Design the small shaft that takes a belt pulley's drive into a flat strain wave gear at a robot's wrist. It turns at 6,000 rpm and carries 0.48 N m at peak; allow 100 N of belt pull.

All positions count outward from the wrist's side. A 5 × 11 × 5 mm bearing in the wrist lies from -3.6 to 1.4 and must set the shaft's depth. Fixed screw heads on a 17 mm circle stand up to 4.4. The wave generator lies from 7 to 11, with an 11 mm bore and three M3 threads on a 17 mm circle, open toward the wrist. An 8 × 14 × 3.5 mm bearing follows from 11.3 to 14.8, a lip seal for a 7 mm shaft from 15 to 17, and a pulley with a 6 mm bore and one M3 set screw from 17.4 to 24.4. The gear side is full of grease. We make 1,000 robots a year, with one each.

Five parts crowd into 28 mm, so the shaft is a row of short steps, turned from heat-treated 42CrMo4. Steel also gives the seal's lip a harder surface to run on than aluminium would.

A 25 mm flange, 2 mm thick, carries the wave generator. It starts at 5 mm, only 0.6 mm above the fixed screw heads, so its own three M3 screws are countersunk flush. A 10.98 mm pilot centres the generator.

From the flange the steps fall toward both ends, and each part slides on from its own side. A 6.5 mm shoulder rests on the wrist bearing's inner ring and sets the depth. That 4.97 mm end is set in retaining compound, while the 8 mm seat has 0.008 mm of interference.

Bending is worst where the 8 mm seat steps down to 7 mm. The belt acts 6.1 mm beyond that step: 100 × 0.0061 = 0.61 N m, or about 18 MPa in 7 mm. A 0.5 mm flat takes the set screw.

The model, in OpenSCAD:

```openscad
// J5 input shaft.

$fn = 96;

PLAY = 0.04;
ON_SHAFT = 0.008;
BOND = 0.03;
CLEAR = 3.4;
SINK = 6.72;  // ISO 10642 M3 head
// flat cup set 14, 11 long
CUP_WIDTH = 4.5;
CUP_DEPTH = 6.5;
CUP_FLOOR = 1.4;
CAM_14 = [11, 17, 4];  // bore, screw circle, width
FLAT = 0.5;
// bore, od, width
PILOT_BEARING = [5, 11, 5];
COVER_BEARING = [8, 14, 3.5];
J5_SEAL = [7, 11, 2];
PULLEY_FACE = 7;

J5_CUP_TOP = CUP_DEPTH + CUP_WIDTH;
J5_CAM = J5_CUP_TOP - CAM_14[2];
PILOT_FOOT = CUP_FLOOR - PILOT_BEARING[2];
COVER_BEARING_Z = J5_CUP_TOP + 0.3;
COVER_BEARING_TOP = COVER_BEARING_Z + COVER_BEARING[2];
J5_SEAL_TOP = COVER_BEARING_TOP + 0.2 + J5_SEAL[2];
J5_PULLEY_Z = J5_SEAL_TOP + 0.4;
J5_PULLEY_BORE = 6;
J5_FLANGE = [25, 2];  // diameter, thickness
J5_TIP = J5_PULLEY_Z + PULLEY_FACE;

// steps (diameter, from, to)
J5_SHAFT = [
    [PILOT_BEARING[0] - BOND, PILOT_FOOT, CUP_FLOOR],
    [PILOT_BEARING[0] + 1.5, CUP_FLOOR, J5_CAM - J5_FLANGE[1]],
    [J5_FLANGE[0], J5_CAM - J5_FLANGE[1], J5_CAM],
    [CAM_14[0] - PLAY / 2, J5_CAM, J5_CUP_TOP - 0.5],
    [COVER_BEARING[0] + 1.5, J5_CUP_TOP - 0.5, COVER_BEARING_Z],
    [COVER_BEARING[0] + ON_SHAFT, COVER_BEARING_Z, COVER_BEARING_TOP],
    [J5_SEAL[0], COVER_BEARING_TOP, J5_PULLEY_Z],
    [J5_PULLEY_BORE - PLAY / 2, J5_PULLEY_Z, J5_TIP]
];

// Half section of the steps, with the outside edges chamfered as lead-ins.
function broken(steps, size = 0.3) = [
    for (k = [0 : len(steps) - 1])
        let (
            d = steps[k][0],
            a = steps[k][1],
            b = steps[k][2],
            below = k > 0 ? steps[k - 1][0] : 0,
            above = k < len(steps) - 1 ? steps[k + 1][0] : 0,
            low = max(0, min(size, (d - below) / 5, (b - a) / 3)),
            high = max(0, min(size, (d - above) / 5, (b - a) / 3))
        )
        each [
            if (low > 0) [d / 2 - low, a],
            [d / 2, a + low],
            [d / 2, b - high],
            if (high > 0) [d / 2 - high, b]
        ]
];

module turned(steps) {
    rotate_extrude()
        polygon(concat(
            [[0, steps[0][1]]],
            broken(steps),
            [[0, steps[len(steps) - 1][2]]]
        ));
}

// Screw hole down from z = 0, with its head's cone at the top.
module countersunk(depth) {
    rotate_extrude()
        polygon([
            [0, 1],
            [SINK / 2, 1],
            [SINK / 2, 0],
            [CLEAR / 2, (CLEAR - SINK) / 2],
            [CLEAR / 2, -depth],
            [0, -depth]
        ]);
}

difference() {
    turned(J5_SHAFT);

    // cam screws, from under the flange
    for (angle = [0 : 120 : 240])
        rotate([0, 0, angle])
            translate([CAM_14[1] / 2, 0, J5_CAM - J5_FLANGE[1]])
                rotate([180, 0, 0])
                    countersunk(J5_FLANGE[1] + 0.5);

    // flat for the pulley's set screw
    translate([J5_PULLEY_BORE / 2 - FLAT, -9, J5_PULLEY_Z + 0.5])
        cube([9, 18, J5_TIP - J5_PULLEY_Z + 0.5]);
}
```
